Under the base of a rotary stage lie two wiring chambers, one for the motor and one for signals. They need one closure that a technician can take off. Heights are from the mounting face, positions from the stage's axis.

- The base has a round recess of 128 mm, 2.7 mm deep, with both chambers opening into its floor.
- M2.5 threads, 5 mm deep, in that floor at (±35, ±45) and (±57, 5).
- The mounting face is bolted flat onto the customer's frame, so nothing may stand out below it.
- Load: handling only, and loose wires pressing from inside.
- Clean room, normal room temperature. 150 a year.

Nothing loads this cover, so the mounting face decides its shape: everything must stay inside 2.7 mm. A flat disc of 2.5 mm sheet stays 0.2 mm inside that face, which leaves room for a burr or a slightly thick sheet.

That thickness also takes the screws. The countersinks are 5.6 mm wide and 1.35 mm deep, so the heads sit flush and more than 1 mm of sheet remains under them. At 127.6 mm across, the disc has 0.2 mm of play all round and drops in without being forced.

I use 5052, which is cheap as sheet and does not rust. The disc is cut by laser, then drilled and countersunk in a jig, since a laser leaves no cone. One disc over both chambers saves a second lid with its own screws.

CAD program (CadQuery, mm):

```python
"""Bottom cover. Closes both chambers. Here z = 0 is the cover's underside, which lies 0.2 above the mounting face"""

import cadquery as cq

CLEAR = {2: 2.4, 2.5: 2.9, 3: 3.4, 4: 4.5}
SUNK = {2.5: 5.6, 3: 6.72}  # heads of ISO 10642
COVER_D = 127.6
COVER_T = 2.5
COVER_X, COVER_Y, COVER_END = 35, 45, (57, 5)


def four(x, y):
    return [(x, y), (-x, y), (-x, -y), (x, -y)]


COVER_HOLES = four(COVER_X, COVER_Y) + [COVER_END, (-COVER_END[0], COVER_END[1])]

# the underside, looking down, with y kept as it is
UNDERSIDE = cq.Plane(origin=(0, 0, 0), xDir=(-1, 0, 0), normal=(0, 0, -1))

cover = (
    cq.Workplane("XY")
    .circle(COVER_D / 2)
    .extrude(COVER_T)
    .copyWorkplane(cq.Workplane(UNDERSIDE))
    .pushPoints([(-x, y) for x, y in COVER_HOLES])
    .cskHole(CLEAR[2.5], SUNK[2.5], 90)
)

result = cover
```
